- Floor of a box that holds a spinning ice hammer out in front of a robot.
- Datum: robot's middle x = 0, wire plane y = 0; z = 0 at the underside.
- It rests on the frame as far as x = 221, with M4 threads at x = 184 and 203, y = ±28.5.
- Two 5 mm dowels stand 11 mm out of the frame at x = 215, y = -3 and y = 21.
- The box's end walls meet it at x = 178 and x = 318, with screws at y = ±20, z = 6: M4 behind, M5 in front. The box is 68 mm wide.
- A 7 mm motor cable comes up at x = 187, y = -2.
- Load: 290 N, turning at 18 Hz in the plane x = 346.
- The box comes off for repair and must return to the same place.
- Ice and water; 100 a year.

The hammer pulls on a long overhang, up, down and sideways, 18 times a second. That asks for a stiff plate: 140 x 68 x 12 mm of 6061-T6, laser-cut, then drilled and tapped in its edges.

At the front screws the moment is 290 N x 143 mm = 41.5 N m. Less two 4.5 mm holes, the section has 59 x 12² / 6 = 1416 mm³, so it sees 29 MPa, which is low enough for endless reversal.

Sideways, the pull would work the screws loose, so the dowels take it. About them it makes 290 x 131 = 38 N m, or 1.6 kN on each at 24 mm apart. One dowel has a round 5.02 mm hole. The other has a slot 6 mm long that points at the first, so a small error in their spacing doesn't jam the box. Hole and slot are cut in one set-up.

The 12 mm thickness also gives the end walls' M4 and M5 threads room in the edges. A 12 mm hole passes the cable.

CAD program (OpenSCAD, mm):

```openscad
// Striker base.

$fn = 96;
eps = 0.01;

SIDES = [1, -1];  // of the wire plane, along y
PITCH = [[3, 0.5], [4, 0.7], [5, 0.8], [6, 1.0], [8, 1.25]];  // ISO metric coarse
CLEAR = [[3, 3.4], [4, 4.5], [5, 5.5], [6, 6.6]];
H7 = 0.01;
FRAME_X = 209;
FRAME_T = 12;
FRAME_MID = FRAME_X + FRAME_T / 2;
STRIKER_PORT_X = 187;  // x of the motor cable
STRIKER_LEAD_Y = -2;   // y where the cable rises
STRIKER_X = [172, 324];
STRIKER_HALF = 34;
BASE_T = 12;
WALL_T = 6;
BASE_BOLT_X = [184, 203];
BASE_BOLT_Y = 28.5;
BASE_PORT = [STRIKER_PORT_X, STRIKER_LEAD_Y, 12];  // x, y, diameter
DOWEL_Y = [-3, 21];  // they take the flail's sideways shake
DOWEL_D = 5;
DOWEL_L = 20;
DOWEL_SEAT = 9;
DOWEL_SLOT = [6, DOWEL_L - DOWEL_SEAT + 0.5];  // length and depth; the second dowel stands in a slot that points at the first
WALL_BOLT_Y = 20;

x0 = STRIKER_X[0] + WALL_T;
x1 = STRIKER_X[1] - WALL_T;

// A hole down from z = 0, where z looks out of the work.
module drill(d, depth) {
    translate([0, 0, -depth])
        cylinder(d = d, h = depth + eps);
}

// A blind thread, drilled three pitches deeper.
module tap(d, depth) {
    pitch = lookup(d, PITCH);
    drill(d, depth);
    drill(d - pitch, depth + 3 * pitch);
}

module through(d) {
    translate([0, 0, -eps])
        cylinder(d = d, h = BASE_T + 2 * eps);
}

// A slot along y, open at the underside.
module dowel_slot() {
    d = DOWEL_D + 2 * H7;
    translate([0, 0, -eps])
        linear_extrude(DOWEL_SLOT[1] + eps)
            hull()
                for (side = SIDES)
                    translate([0, side * (DOWEL_SLOT[0] - d) / 2])
                        circle(d = d);
}

difference() {
    translate([x0, -STRIKER_HALF, 0])
        cube([x1 - x0, 2 * STRIKER_HALF, BASE_T]);

    for (x = BASE_BOLT_X, side = SIDES)
        translate([x, side * BASE_BOLT_Y, 0])
            through(lookup(4, CLEAR));

    translate([BASE_PORT[0], BASE_PORT[1], 0])
        through(BASE_PORT[2]);

    translate([FRAME_MID, DOWEL_Y[0], 0])
        through(DOWEL_D + 2 * H7);
    translate([FRAME_MID, DOWEL_Y[1], 0])
        dowel_slot();

    for (side = SIDES) {
        translate([x0, side * WALL_BOLT_Y, BASE_T / 2])
            rotate([0, -90, 0])
                tap(4, 8);
        translate([x1, side * WALL_BOLT_Y, BASE_T / 2])
            rotate([0, 90, 0])
                tap(5, 11.5);
    }
}
```
